On this drone a swivelling clip holds the neighbouring arm when folded. Your piece carries the clip on the side of a hinge flange.

Put the datum in the middle of the flange's side face. The face is 10 mm wide and 46.8 mm high, and leans back 0.6 degrees above and below its middle. It has 2.3 mm pilot holes for 2.9 mm tapping screws, 19.4 mm above and below the datum. The clip turns on a vertical M4 bolt 12 mm out from the face. Its two cheeks are 25.4 mm apart inside, and a lock nut pulls them together to set the friction. It swings about 190 degrees.

On rough tracks the folded arm, 1.4 kg at 3 g, overhangs the clip and loads its jaws with about 63 N, 50 mm from the bolt. It gets washed and sprayed. Quantity: 18,000 yearly.

The clip's cheeks need a firm barrel to rub on, and the flange gives only a narrow strip for fixing. So the mount is a 3 mm base, 9.4 mm wide and 46.8 mm high, with a barrel 25.4 mm long standing on it. The bolt's hole is 4.3 mm.

At worst the jaws' 63 N acts 62 mm from the flange. The screws are 38.8 mm apart, so the one that is pulled sees about 63 x 62 / 38.8 = 101 N, which a tapping screw in nylon holds.

PA6-GF30, injection moulded, resists the squeeze of the lock nut. I hollow the barrel's root from behind, which leaves walls of about 2.4 mm and avoids a thick lump that would sink. The back slopes 0.6 degrees each way so that it lies flat on the flange. Two side pins form the bolt's hole.

The part in CadQuery (millimetres):

```python
"""Clip mount. From the clip's pivot; the back fits the drafted side of the flange."""

import math
import cadquery as cq

DRAFT = 0.6
M4_CLEAR = 4.3
FLANGE_T = 10
FLANGE_HALF = 23.4
FLANGE_SIDE = -23
CLIP_PIVOT = (-5, -35)
MOUNT_HALF = 12.7
MOUNT_SCREW_Z = 19.4
MOUNT_T = 3


def tan(angle):
    return math.tan(math.radians(angle))


back, half = FLANGE_SIDE - CLIP_PIVOT[1], FLANGE_T / 2 - 0.3
rear = cq.Workplane("XZ", origin=(0, back + 1, 0))

plate = rear.placeSketch(
    cq.Sketch().rect(2 * half, 2 * FLANGE_HALF).vertices().fillet(2)
).extrude(MOUNT_T + 1, taper=2)

lug = (
    cq.Workplane("XY")
    .moveTo(0.3 - half, 0)
    .threePointArc((0, 0.3 - half), (half - 0.3, 0))
    .lineTo(half - 0.15, back - 2)
    .lineTo(0.15 - half, back - 2)
    .close()
    .extrude(MOUNT_HALF, both=True)
)

# The flange's side, drafted both ways from the middle
flange = (
    cq.Workplane("YZ")
    .polyline([
        (back, 0),
        (back + 30 * tan(DRAFT), 30),
        (30, 30),
        (30, -30),
        (back + 30 * tan(DRAFT), -30),
    ])
    .close()
    .extrude(20, both=True)
)

pivot = cq.Workplane("XY").circle(M4_CLEAR / 2).extrude(MOUNT_HALF, both=True)
pocket = rear.rect(4.4, 2 * (MOUNT_HALF - 2.5)).extrude(back + 1 - 4.5, taper=1)
screws = (
    rear.pushPoints([(0, -MOUNT_SCREW_Z), (0, MOUNT_SCREW_Z)])
    .circle(3.2 / 2)
    .extrude(back + 1)
)

result = plate.union(lug).cut(flange).cut(pivot).cut(pocket).cut(screws)
```
